Owners twist the mop of a cleaning robot by hand, and its gear train must slip before a tooth breaks. This gear is the first in the train and one half of that slip clutch. Heights are from its underside.

- It turns on a fixed 2 mm steel pin and rests on the hub of a worm wheel, 4.6 mm across at the top and 4.9 mm at 8 mm down.
- That wheel has a hexagon, 6 mm across flats, from −9.4 to −8 mm, with a sloped shoulder above and a recess 10.3 mm across round it.
- The hexagon must drive this gear up to about 8 mN m, then slip, in both directions.
- It drives a 40-tooth gear, module 0.5, 20 degrees, 15 mm away, from 0 to 3.5 mm high, at 2 to 1.
- A fixed boss lies at 3.9 mm.
- No separate spring: the line assembles by hand. 200,000 a year.

Two to one at 15 mm gives 20 teeth. The tooth load is only 8 / 5 = 1.6 N, so the clutch decides the design.

With no separate spring allowed, the gear itself has to flex. I mould it in acetal with three fingers hanging from its underside, one on every second flat of the hexagon. They are 9.1 mm long and taper from 1.2 to 1 mm thick, which also lets them leave the mould.

To pass a corner a finger bends 0.46 mm at 8 mm from its root. That strains it by 3 × 1.2 × 0.46 / (2 × 8²) = 1.3%, which acetal takes repeatedly. The fingers lie on the flats without preload, so they should not creep at rest. The slip torque itself needs a test, since it depends on friction.

A groove in the top face cores out the gear between hub and teeth, and keeps the walls even.

The model, in CadQuery:

```python
"""Drive gear."""

import math
import cadquery as cq

WALL = 1.6
DRAFT = 1
PRESSURE_ANGLE = 20
MODULE, BACKLASH, FACE, GEAR_GAP = 0.5, 0.1, 3.5, 0.5
AXLE_TEETH = 36
SIDE_FACE = 4
SMALL_TEETH = 20
WORM_PITCH_D = 6
STAGE_ZS = [37 - k * (FACE + GEAR_GAP) for k in range(3)]  # undersides of the train's three 20-tooth gears above the floor, this one's first
GEAR_BORE = 2.15
CLUTCH_AF, CLUTCH_H, FINGER_W, FINGER_T = 6, 1.4, 3.2, 1
WHEEL_D = 32
AXLE_Z = WHEEL_D / 2
MOTOR_Z = AXLE_Z + (MODULE * AXLE_TEETH + WORM_PITCH_D) / 2


def lean(height, angle=DRAFT):
    """How far a drafted wall leans over a height."""
    return abs(height) * math.tan(math.radians(angle))


def polar(r, angle):
    return r * math.cos(math.radians(angle)), r * math.sin(math.radians(angle))


SIDE_WHEEL_Z = MOTOR_Z - SIDE_FACE / 2


def turned(points):
    """Revolves a profile of (r, z) about Z."""
    return cq.Workplane("XZ").polyline(points).close().revolve(360, (0, 0, 0), (0, 1, 0))


def gear_outline(module, teeth, backlash):
    """Involute teeth with the first on +X."""
    pitch, angle = module * teeth / 2, math.radians(PRESSURE_ANGLE)
    base = pitch * math.cos(angle)
    root, tip = pitch - 1.25 * module, pitch + module
    thick = math.pi * module / 2 - backlash / 2

    def half(r):
        roll = math.acos(min(base / r, 1))
        return math.degrees(thick / 2 / pitch + math.tan(angle) - angle - math.tan(roll) + roll)

    flank, step = (root, (root + tip) / 2, tip), 360 / teeth
    outline = cq.Workplane("XY").moveTo(*polar(root, -half(root)))
    for k in range(teeth):
        rising = [polar(r, k * step - half(r)) for r in flank]
        falling = [polar(r, k * step + half(r)) for r in reversed(flank)]
        if k:
            outline = outline.lineTo(*rising[0])
        outline = outline.threePointArc(*rising[1:]).lineTo(*falling[0]).threePointArc(*falling[1:])
    return outline.close()


def gear_pocket(r_in, r_out, mouth, floor):
    """The round groove that cores out a gear between hub and rim."""
    more = lean(floor - mouth)
    groove = turned([(r_in, mouth), (r_out, mouth), (r_out - more, floor), (r_in + more, floor)])
    return groove.faces("<Z").edges().fillet(0.45)


def pin_hole(d, depth, lead_in):
    """A straight hole up from z = 0, with a lead-in at its mouth."""
    return turned([(0, 0), (d / 2 + lead_in, 0), (d / 2, lead_in), (d / 2, depth), (0, depth)])


reach = STAGE_ZS[0] - SIDE_WHEEL_Z - WALL - 0.3
inner = CLUTCH_AF / 2 + lean(CLUTCH_H - 0.3, 0.55)
more = 2 * lean(reach, 0.55)

finger = (
    cq.Workplane("XY", origin=(inner + FINGER_T / 2, 0, -reach))
    .rect(FINGER_T, FINGER_W - 0.2)
    .workplane(offset=reach)
    .rect(FINGER_T + more, FINGER_W - 0.2 + more)
    .loft(ruled=True)
)

gear = gear_outline(MODULE, SMALL_TEETH, BACKLASH).extrude(FACE)
for k in range(3):
    gear = gear.union(finger.rotate((0, 0, 0), (0, 0, 1), 120 * k))

result = gear.cut(gear_pocket(2, 3.2, FACE, FACE - 1.8)).cut(pin_hole(GEAR_BORE, FACE, 0.3))
```
